Three joints of a robot arm each need a body that holds motor, gear and bearings in line; 1,200 a year. z = 0 is the rear face of the main bearing.

- Main bearing: 108 mm outside, with an 89 mm recess in its rear face and eight M4 screws on a 98 mm circle.
- Gear ring: 85 mm outside, rear face at z = −12, on a 1 mm retaining plate; sixteen M4 screws on a 75 mm circle.
- Rotor bearing: 47 mm outside, from z = −20 to −13.
- Stator: 69 mm outside, iron from z = −38.5 to −28.5, windings 6 mm longer at each end. It must shed its heat.
- Brake: at z = −46, four M3 screws on a 76 mm circle.
- Arm housing: 108 mm bore, 22 mm deep, ending in a ledge with a hole of 86 or 90 mm and a 4 mm dowel hole on a 98 mm circle. In one joint tools reach the ledge from behind; in the other two, only the housing's outside.
- 110 Nm peak. Splashes must not pass the housing bore.

All the seats must share one axis, so the carrier is turned from 6061-T6. Aluminium also leads the stator's heat into the arm. The stator is pressed in with 0.09 mm of interference, since the aluminium grows more than the steel when warm.

A front ring, just under 108 mm across and 22 mm thick, fills the housing seat. Behind it the body shrinks to 84 mm to pass the ledge's hole, and still has 7.5 mm round the stator. A 1.2 mm spigot centres the main bearing.

One carrier serves both kinds of mounting. Eight M4 threads in the back of the ring take screws through the ledge. Eight more enter its side at 45° for the joints reached only from outside. At 5 kN each these press it on the ledge with 28 kN, and 28,000 × 0.15 × 0.0495 = 208 Nm of friction exceeds the 110 Nm peak. An O-ring groove in the ring's side keeps water out.

CAD program (FreeCAD, mm):

```python
"""Medium carrier."""

import math

import FreeCAD as App
import Part
from FreeCAD import Vector

PITCH = {3: 0.5, 4: 0.7}
DRILL_POINT = 140
PRESS, PILOT_PLAY = 0.03, 0.1  # interference, and clearance in the links, on the diameter
CENTRED = 0.02  # clearance of the pilots that centre reducer, rotor and encoder rings
STATOR_PRESS = 0.09
PIN_FIT = 0.02  # a dowel's hole is so much under or over its size
SQUEEZE, GROOVE_W, CORD = 0.2, 2, 1.5  # of the O-rings
LEAD_IN = 0.4
BOLTS = 8  # screws in most circles of a joint; they are class 12.9, and every screw is set in sealing thread lock
HALF_STEP = 180 / BOLTS
SPIGOT = 1.2
RETAINER_T = 1

ring_d, split_d, front_t, body_d = 108, 87, 22, 84
outer_circle = (98, 4)
spline_d, spline_circle, spline_bolts = 85, (75, 4), 16
bearing = (35, 47, 7)
stator_d, winding = 69, 6
brake_circle = (76, 3)
pin = (4, 8)
groove = (108, -19.5)
spline_z, stack = -12, 10

floor_z = spline_z - RETAINER_T
bearing_z = floor_z - bearing[2]
stator_z = bearing_z - 2.5 - winding  # front of the iron
rear_z = stator_z - stack - winding - 1.5

# where the slanted screws enter the carrier; lengths along them
SLANT_Z, SLANT_ANGLE, SLANT_SCREW, SLANT_TAP, SLANT_LEAD = -12, 45, 4, 10.2, 3


def broken(outline):
    """Corners of a half section that is given as (diameter, z) or (diameter, z, chamfer)."""
    points, corners = [Vector(p[0] / 2, 0, p[1]) for p in outline], []
    for k, (point, given) in enumerate(zip(points, outline)):
        if len(given) > 2:
            for side in (points[k - 1], points[(k + 1) % len(points)]):
                corners.append(point + (side - point).normalize() * given[2])
        else:
            corners.append(point)
    return corners


def turned(outline):
    """A solid of revolution about the z axis."""
    corners = broken(outline)
    face = Part.Face(Part.makePolygon(corners + [corners[0]]))
    return face.revolve(Vector(0, 0, 0), Vector(0, 0, 1), 360)


def polar(d, z, angle, tilt):
    """A place on a circle about the z axis, turned by the rotation tilt."""
    turn = App.Placement(Vector(0, 0, 0), App.Rotation(Vector(0, 0, 1), angle))
    return turn * App.Placement(Vector(d / 2, 0, z), tilt)


def circle(d, z, count=BOLTS, start=0, flip=False):
    """Places on a bolt circle. Their z axes point out of the work: up, or down if flipped."""
    tilt = App.Rotation(Vector(1, 0, 0), 180 if flip else 0)
    return [polar(d, z, start + 360 * k / count, tilt) for k in range(count)]


REAM_RUN_OUT = 1.6


def tap_drill(thread):
    return round(thread - PITCH[thread], 2)


def drill_depth(thread, depth):
    return depth + 2 * PITCH[thread]


def blind(places, d, depth, core, floor):
    """Blind holes that go on as a drilled core with the drill's point."""
    tip = floor - core / 2 / math.tan(math.radians(DRILL_POINT / 2))
    tool = turned([(0, 0), (d, 0), (d, -depth), (core, -depth), (core, floor), (0, tip)])
    return [tool.transformed(place.toMatrix()) for place in places]


def tapped(places, thread, depth):
    """Blind tapped holes, with the drill's run-out and point."""
    return blind(places, thread, depth, tap_drill(thread), -drill_depth(thread, depth))


def reamed(places, d, depth):
    """Blind pin holes, with the drill's run-out and point."""
    return blind(places, d, depth, round(d - 0.2, 1), -depth - REAM_RUN_OUT)


PIN_DEPTH = 4
SLANT_TURNS = [HALF_STEP * (2 * k + 0.5) for k in range(BOLTS)]


def slant_holes(out):
    """Places on the slanted screws, so far outside the carrier."""
    tilt = App.Rotation(Vector(0, 1, 0), 90 + SLANT_ANGLE)
    along = App.Placement(Vector(0, 0, out), App.Rotation())
    return [polar(ring_d, SLANT_Z, angle, tilt) * along for angle in SLANT_TURNS]


BRAKE_TAP, MOUNT_TAP = 2.5, 2.5  # thread depths, in diameters
BREAK = 0.3
spline_tap = 2.6 * spline_circle[1]


def carrier_outline():
    """Outside from the rear to the spigot, then the seats of rigid ring, ball bearing and stator."""
    ring, spigot, seat, lip = ring_d - PILOT_PLAY, split_d + 2 - CENTRED, bearing[1] - PRESS / 2, bearing[1] - 2.5
    stator, winding_z = stator_d - STATOR_PRESS, stator_z + winding + 0.5
    return [(body_d, rear_z, BREAK), (body_d, -front_t), (ring, -front_t, 0.6), (ring, 0, BREAK), (spigot, 0), (spigot, SPIGOT, BREAK),
            (spline_d + CENTRED, SPIGOT, BREAK), (spline_d + CENTRED, floor_z),
            (seat, floor_z, LEAD_IN), (seat, bearing_z), (lip, bearing_z), (lip, winding_z), (stator_d - 1.5, winding_z),
            (stator_d - 1.5, stator_z), (stator, stator_z), (stator, rear_z, LEAD_IN)]


groove_floor = groove[0] - 2 * CORD * (1 - SQUEEZE)

seat, z = groove
part = turned(carrier_outline())
part = part.cut(turned([(groove_floor, z), (seat, z), (seat, z + GROOVE_W), (groove_floor, z + GROOVE_W)]))

thread = outer_circle[1]
ring_holes = circle(outer_circle[0], 0)
mount_holes = circle(outer_circle[0], -front_t, start=HALF_STEP, flip=True)
spline_holes = circle(spline_circle[0], floor_z, spline_bolts)
brake_holes = circle(brake_circle[0], rear_z, 4, HALF_STEP, flip=True)
seat_pin = circle(outer_circle[0], -front_t, 1, flip=True)

holes = tapped(spline_holes, spline_circle[1], spline_tap)
holes += tapped(brake_holes, brake_circle[1], BRAKE_TAP * brake_circle[1])
holes += tapped(ring_holes + mount_holes, thread, MOUNT_TAP * thread)
holes += reamed(seat_pin, pin[0] - PIN_FIT, PIN_DEPTH + 0.5)
holes += tapped(slant_holes(SLANT_LEAD), SLANT_SCREW, SLANT_LEAD + SLANT_TAP)

result = part.cut(holes)
Part.show(result)
```
